Fixed foot of a welding robot, between pedestal and waist reducer. Datum: foot centre, x forward, z up from the sole; mm.

- Pedestal: four M16 on a 300 square; 10 mm dowels at (163, −84) and (−84, −163).
- Reducer on z 115: spigot 176; six M12 on a 144 circle from 30°, driven from below; locating pin, 6 mm shank, at (76, 0); grease port at (−30, 38). Its flange, 226 across, turns above.
- Cable tube, 61 across, pressed in at the centre.
- Turning frame from z 182. Its stop, at radius 194, reaches down to z 141 and meets a buffer on (−194, 0, 138): pin 24 × 20, M6. In a crash the stop bends at 17 kN. The frame's zero mark is at x 0, on the −y side.
- Connection box at x −228: M6 at y ±90, z 34 and 112, and at y ±88, z 66; earth M4 at y 106, z 94. Cables pass within y ±78, z 46 to 84.
- Overturning 2,300 N m; twist 1,225 N m.
- 400 a year.

Cable room below, a reducer well above and a tunnel to the rear call for a casting. The piece never moves, so weight matters little, and grey iron is cheap, damps well and mills easily; but the seat of the stop's buffer calls for ductile iron. Sand suits 400 a year.

One core forms cellar and tunnel together. The drum is about 336 mm across with 12 mm walls. Overturning stresses it by only 2,300,000 / (π × 162² × 12) ≈ 2.3 MPa, so stiffness and pouring set the wall.

A deck separates grease from cables. It is 20 mm thick under the reducer's screws, which are reached through the open sole. The rim ends at z 178, 4 mm below the frame. The tunnel's roof, at 135, passes 6 mm under the stop, and only the buffer's boss rises above it. In a crash the stop pushes the buffer's pin with 17 kN, at worst 14 mm above its seat. The iron at the seat's mouth then bears 17,000 / (24 × 20) + 6 × 17,000 × 24 / (24 × 20²) ≈ 290 MPa. Beside the pin this pulls the iron apart with about 0.8 × 290 ≈ 230 MPa, and grey iron tears at 200 to 250 MPa. So the foot must be cast in ductile iron, EN-GJS-400-15, which stands 400 MPa in tension and gives a little at the mouth before it cracks.

Four lugs, 25 mm thick, spread out to the M16 screws. A drilled way leads from the grease port to a plug behind a side window. Four fixture holes in the deck later drain the well.

The foot's straight edges lie 175 mm from the centre, which leaves 7.4 mm of iron beside each dowel hole at the sole. Edges at 170 mm, close round the drum, would leave only 2.5 mm, while a sand casting can stray by about 2 mm.

The part in CadQuery (millimetres):

```python
"""Base."""

import math
import cadquery as cq

CENTRE = (0, 0)
DRAFT, STOCK, LEAD = 1.2, 3, 0.5  # degrees on castings; metal left for machining; lead-in chamfer
PITCH = {3: 0.5, 4: 0.7, 5: 0.8, 6: 1, 8: 1.25, 10: 1.5, 12: 1.75, 16: 2}
CLEAR = {3: 3.4, 4: 4.5, 5: 5.5, 6: 6.6, 8: 9, 10: 11, 12: 13.5, 16: 18.5, 20: 22}
PLUG, PLUG_PITCH, PLUG_THREAD = 12, 1.5, 15  # DIN 908
DIAMOND_SHANK, DIAMOND_SEAT = 6, 10
DRILL_POINT = 140
MARK_D, MARK_DEPTH = 2, 1  # a pair of drilled marks meets across each joint at its zero, where the turn count is set


def polar(radius, angle, about=CENTRE):
    return about[0] + radius * math.cos(math.radians(angle)), about[1] + radius * math.sin(math.radians(angle))


def ring(radius, count, start=0, about=CENTRE):
    return [polar(radius, start + 360 * k / count, about) for k in range(count)]


def grid(us, vs):
    return [(u, v) for u in us for v in vs]


def both(size):
    return -size, size


FOOT_PITCH = 300
FOOT_BOLTS = grid(both(FOOT_PITCH / 2), both(FOOT_PITCH / 2))
FOOT_DOWELS = [(163, -84), (-84, -163)]
BASE_R, BASE_TOP, BASE_WALL, FOOT_T, LUG_T, LUG_R = 168, 178, 12, 18, 25, 31
DECK_UNDER, DECK_SEAT = 95, 115
TUNNEL_END, TUNNEL_HALF, TUNNEL_TOP = -228, 118, 135
DRAIN, DRAIN_FACE, DRAIN_WELL = (-30, 62), 125, (-30, 38)
CARRIER_1 = 176
CARRIER_1_BOLTS = ring(72, 6, 30)
CARRIER_1_DOWEL = (76, 0)
TUBE_D = 60
BOX_BOLTS = grid(both(90), (34, 112))
BASE_EARTH = (106, 94)
ENTRY_SCREWS = grid(both(88), [66])
STOP_PIN = (194, 0)
WAIST_BUFFER, WAIST_BUFFER_SEAT = (-STOP_PIN[0], 0), TUNNEL_TOP + 3
BUFFER_D = 40
BUFFER_PIN_D = 24
BUFFER_PIN_DEPTH = 20
WAY = {"+X": (1, 0, 0), "-X": (-1, 0, 0), "+Y": (0, 1, 0), "-Y": (0, -1, 0), "+Z": (0, 0, 1), "-Z": (0, 0, -1)}


def spot(axis, level, at=CENTRE):
    return {"X": (level, *at), "Y": (at[0], level, at[1]), "Z": (*at, level)}[axis]


def disc(d, at=CENTRE):
    """An outline is a list of arcs (u, v, radius), anticlockwise, joined by their tangents; a hollow arc has a negative radius."""
    return [(*at, d / 2)]


def oblong(us, vs, r):
    """The outline of a rectangle with rounded corners, or of a slot where two corners make a half circle."""
    arcs = [(us[0] + r, vs[0] + r, r), (us[1] - r, vs[0] + r, r), (us[1] - r, vs[1] - r, r), (us[0] + r, vs[1] - r, r)]
    return [arc for arc, following in zip(arcs, arcs[1:] + arcs[:1]) if math.dist(arc, following) > 0.001]


def grown(outline, by):
    return [(u, v, r + by) for u, v, r in outline]


def sketch(axis, level, outline):
    """The outline drawn on the plane across that axis."""
    drawn = cq.Workplane({"X": "YZ", "Y": "XZ", "Z": "XY"}[axis], origin=spot(axis, level))
    if len(outline) == 1:
        u, v, r = outline[0]
        return drawn.moveTo(u, v).circle(r)
    pairs = list(zip(outline, outline[1:] + outline[:1]))
    out = [math.degrees(math.atan2(b[1] - a[1], b[0] - a[0]) - math.acos((a[2] - b[2]) / math.dist(a[:2], b[:2]))) for a, b in pairs]
    drawn = drawn.moveTo(*polar(outline[0][2], out[-1], outline[0]))
    for k, (a, b) in enumerate(pairs):
        sweep = (out[k] - out[k - 1]) % 360 - 360 * (a[2] < 0)
        drawn = drawn.threePointArc(polar(a[2], out[k - 1] + sweep / 2, a), polar(a[2], out[k], a))
        drawn = drawn.lineTo(*polar(b[2], out[k], b))
    return drawn.close()


def tapered(outline, height, draft=DRAFT):
    return grown(outline, -abs(height) * math.tan(math.radians(draft)))


def pad(axis, outline, start, end, edge=0, draft=DRAFT):
    """A boss with draft from start to end, rounded at the end."""
    sections = [sketch(axis, start, outline).val(), sketch(axis, end, tapered(outline, end - start, draft)).val()]
    boss = cq.Workplane(obj=cq.Solid.makeLoft(sections, True))
    if edge:
        boss = boss.faces((">" if end > start else "<") + axis).edges().fillet(edge)
    return boss


def blended(body, other, radius):
    """Two bodies as one, with a fillet where they meet."""
    own = cq.Compound.makeCompound(body.edges().vals() + other.edges().vals())
    return (
        body.union(other)
        .edges()
        .filter(lambda e: own.distance(cq.Vertex.makeVertex(*e.positionAt(0.4).toTuple())) > 0.01)
        .fillet(radius)
    )


def turned(*profile):
    """A solid about z from its half section (diameter, z)."""
    return cq.Workplane("XZ").polyline([(d / 2, z) for d, z in profile]).close().revolve(360, (0, 0, 0), (0, 1, 0))


def placed(tool, side, level, spots):
    """Copies of a turned tool at those spots, its z toward the side."""
    axis = side[1]
    planes = [cq.Plane(spot(axis, level, at), spot(axis, 0, (1, 0)), WAY[side]) for at in spots]
    return cq.Workplane().newObject([tool.val().moved(cq.Location(plane)) for plane in planes])


def drill_tip(d):
    return d / 2 / math.tan(math.radians(DRILL_POINT / 2))


def mill(side, top, floor, us, vs, cutter):
    """A face or pocket, its corners left by the cutter."""
    return sketch(side[1], top, oblong(us, vs, cutter / 2)).extrude(floor - top)


def bore(side, top, floor, d, at=(CENTRE,), fit=False):
    """A flat-bottomed bore; fit: H7, with a lead-in."""
    depth = abs(top - floor)
    mouth = [(d + 2 * LEAD, 0), (d, -LEAD)] if fit else [(d, 0)]
    return placed(turned((0, 0), *mouth, (d, -depth), (0, -depth)), side, top, at)


def drill(side, top, floor, d, at, reamed=False):
    depth = abs(top - floor)
    bottom = [(0, -depth - drill_tip(d))]
    if reamed:
        bottom = [(d - 0.2, -depth), (d - 0.2, -depth - 1), (0, -depth - 1 - drill_tip(d - 0.2))]
    return placed(turned((0, 0), (d, 0), (d, -depth), *bottom), side, top, at)


def tap(side, top, floor, d, at, pitch=None):
    """A tapped hole: the thread at its full diameter, then the rest of the core hole."""
    pitch = pitch or PITCH[d]
    depth = abs(top - floor)
    core, drilled = round(d - pitch + 0.001, 1), depth + 2 * pitch
    tool = turned((0, 0), (d, 0), (d, -depth), (core, -depth), (core, -drilled), (0, -drilled - drill_tip(core)))
    return placed(tool, side, top, at)


def zero_mark(side, level, at):
    out = sum(WAY[side])
    return drill(side, level + out * LEAD, level - out * MARK_DEPTH, MARK_D, [at])


FOOT_OUTLINE = [(*polar(math.hypot(u, v), math.degrees(math.atan2(v, u)) + quarter), r) for quarter in (0, 90, 180, 270)
                for u, v, r in ((BASE_R + 67, 75, -60), (FOOT_PITCH / 2, FOOT_PITCH / 2, LUG_R), (75, BASE_R + 67, -60))]  # straight edges at 175, well outside the dowel holes
BASE_WINDOW = oblong((-62, 2), (28, 90), 5)
TUNNEL_WAY = oblong(both(80), (24, 88), 12)
BASE_CUTS = [
    # fixture holes, which later drain the well
    drill("+Z", DECK_UNDER + 10, DECK_UNDER - 3, CLEAR[6], ring(132, 4, 45)),
    # sole
    mill("-Z", -STOCK, 0, (TUNNEL_END - 20, 200), both(200), 63),
    # carrier screw seats
    bore("-Z", DECK_UNDER - STOCK, DECK_UNDER, 24, CARRIER_1_BOLTS),
    # foot holes
    drill("-Z", 0, LUG_T + STOCK, CLEAR[16], FOOT_BOLTS),
    # foot dowel holes
    drill("-Z", 0, FOOT_T + 8, 10, FOOT_DOWELS, True),
    # rim
    bore("+Z", BASE_TOP + STOCK, BASE_TOP, 2 * BASE_R + 4),
    # carrier seat
    bore("+Z", DECK_SEAT + 5, DECK_SEAT, CARRIER_1, fit=True),
    # tube seat
    bore("+Z", DECK_SEAT, DECK_UNDER - STOCK - 1, TUBE_D + 1, fit=True),
    # carrier holes
    drill("+Z", DECK_SEAT, DECK_UNDER - 1, CLEAR[12], CARRIER_1_BOLTS),
    # carrier dowel hole
    drill("+Z", DECK_SEAT, DECK_SEAT - DIAMOND_SEAT, DIAMOND_SHANK, [CARRIER_1_DOWEL], True),
    # drain well
    drill("+Z", DECK_SEAT, DRAIN[1] - 2, 9, [DRAIN_WELL]),
    # washer seats
    bore("+Z", LUG_T + STOCK, LUG_T, 34, FOOT_BOLTS),
    # buffer seat
    bore("+Z", WAIST_BUFFER_SEAT + STOCK, WAIST_BUFFER_SEAT, BUFFER_D + 8, [WAIST_BUFFER]),
    # buffer pin seat
    bore("+Z", WAIST_BUFFER_SEAT, WAIST_BUFFER_SEAT - BUFFER_PIN_DEPTH, BUFFER_PIN_D, [WAIST_BUFFER], fit=True),
    # buffer thread
    tap("+Z", WAIST_BUFFER_SEAT - BUFFER_PIN_DEPTH, WAIST_BUFFER_SEAT - BUFFER_PIN_DEPTH - 9, 6, [WAIST_BUFFER]),
    # box face, lower half
    mill("-Z", 0, 70, (TUNNEL_END - 20, TUNNEL_END), both(TUNNEL_HALF + 25), 20),
    # box face, upper half
    mill("+Z", TUNNEL_TOP, 68, (TUNNEL_END - 20, TUNNEL_END), both(TUNNEL_HALF + 25), 20),
    # box threads
    tap("-X", TUNNEL_END, TUNNEL_END + 13, 6, BOX_BOLTS + ENTRY_SCREWS),
    # earth thread
    tap("-X", TUNNEL_END, TUNNEL_END + 10, 4, [BASE_EARTH]),
    # drain seat
    mill("-Z", DRAIN[1] - 14, DRAIN[1] + 11, (DRAIN[0] - 22, DRAIN[0] + 30), (DRAIN_FACE, DRAIN_FACE + 20), 20),
    # drain way
    drill("+Y", DRAIN_FACE, DRAIN_WELL[1], 8, [DRAIN]),
    # drain thread
    tap("+Y", DRAIN_FACE, DRAIN_FACE - PLUG_THREAD, PLUG, [DRAIN], PLUG_PITCH),
    zero_mark("-Y", 4 - BASE_R, (0, BASE_TOP - 4)),
]

drum = pad("Z", disc(2 * BASE_R), -STOCK, BASE_TOP + STOCK)
tunnel = pad("Z", oblong((TUNNEL_END - 30, -60), both(TUNNEL_HALF + 2), 14), -STOCK, TUNNEL_TOP, 7)
skin = blended(blended(drum, tunnel, 8), pad("Z", FOOT_OUTLINE, -STOCK, FOOT_T, 1.5, draft=2), 5)
tunnel_face = cq.Plane((TUNNEL_END - STOCK, 0, TUNNEL_TOP), (0, 1, 0), spot("Y", 0, polar(1, -DRAFT)))
skin = skin.cut(cq.Workplane(tunnel_face).rect(600, 600).extrude(-100))
for angle in (45, 135, 225, 315):
    lug = [(*polar(FOOT_PITCH / math.sqrt(2), angle), LUG_R - 2), (*polar(140, angle + 22), 15), (*polar(140, angle - 22), 15)]
    skin = skin.union(pad("Z", lug, FOOT_T - 4, LUG_T + 2, 5, draft=8))
skin = skin.union(pad("Z", disc(BUFFER_D + 6, WAIST_BUFFER), TUNNEL_TOP - 5, WAIST_BUFFER_SEAT + 2))  # boss of the buffer of axis 1

inside = disc(2 * (BASE_R - BASE_WALL))
cellar = (
    pad("Z", inside, -STOCK, DECK_UNDER - 2, 8)
    .union(sketch("X", TUNNEL_END - 10, TUNNEL_WAY).extrude(-100 - (TUNNEL_END - 10)))
    .union(pad("X", oblong(both(78), (60, TUNNEL_TOP - 10), 12), TUNNEL_END - 10, -BASE_R - 2, 6))
    .union(sketch("Y", BASE_R + 5, BASE_WINDOW).extrude(BASE_R + 5 - 130))
    .cut(pad("Z", [(*WAIST_BUFFER, 22), (-BASE_R, 0, 12)], TUNNEL_TOP, 102, 3))
    .cut(pad("Z", oblong((DRAIN[0] - 14, DRAIN[0] + 14), (DRAIN_WELL[1] - 11, DRAIN_FACE + STOCK), 5), DECK_UNDER, DRAIN[1] - 14, 3))
)

part = (
    skin.cut(cellar)
    .cut(pad("Z", grown(inside, -2), BASE_TOP + STOCK, DECK_UNDER + 10, 8))  # well of reducer 1
    .union(pad("Z", disc(CARRIER_1 + 22), DECK_UNDER + 5, DECK_SEAT + 5, 3, draft=5))
    .cut(sketch("Z", DECK_UNDER - 5, disc(54)).extrude(DECK_SEAT + 5 - (DECK_UNDER - 5)))
)
for metal in BASE_CUTS:
    part = part.cut(metal)

result = part
```
